An exhibition machine of about half a tonne stands on a welded floor frame, and two of these parallel members form its spine, with centres 120 mm apart. Measured from the column's axis, a column seat 400 mm long rests on the middle of the pair, and a levelling foot stands midway between them at 810 mm on each side. Its M16 lock nut, 24 mm across flats, needs a spanner from the side. A plate that holds the foot lies on top of the pair from 600 to 850 mm. Cross members 80 mm wide meet the outer flank, centred 60 mm either side of the axis. The tops lie 75 mm above the floor, with at least 25 mm free beneath. A foot can push up with 4 kN, shared by the pair. Indoors; two a year.

Only 50 mm of height is available, so I lay an 80 x 40 x 3 mm S235 tube flat. From the edge of the column seat to the foot is 610 mm: 4,000 N x 0.61 m / 2 = 1.22 kN m in each rail. With a section modulus of about 9 cm³ that is some 135 MPa, against a yield of 235.

The length is 1,560 mm, so each end stops 30 mm short of the foot's axis. The nut's corners reach 14 mm from that axis, which leaves 16 mm beside it for the spanner. The foot's plate bridges this last step.

It is stock tube, sawn square at both ends. It has no holes, because everything that meets it is welded on, and it is painted with its frame.

The model, in build123d:

```python
"""Base rail, drawn along z from one end: the column's axis is at z = 780, and y points up."""

from build123d import *

TUBE_WALL, TUBE_CORNER = 3, 5
BASE_TUBE = (80, 40)
BASE_RAIL = 1560  # it ends short of the feet, so that a spanner reaches their lock nuts


def tube(size, length, start=0):
    """Adds a length of hollow section along z."""
    with BuildSketch(Plane.XY.offset(start)) as section:
        RectangleRounded(*size, TUBE_CORNER)
        RectangleRounded(size[0] - 2 * TUBE_WALL, size[1] - 2 * TUBE_WALL, TUBE_CORNER - TUBE_WALL, mode=Mode.SUBTRACT)
    extrude(section.sketch, length)


with BuildPart() as rail:
    tube(BASE_TUBE, BASE_RAIL)

result = rail.part
```
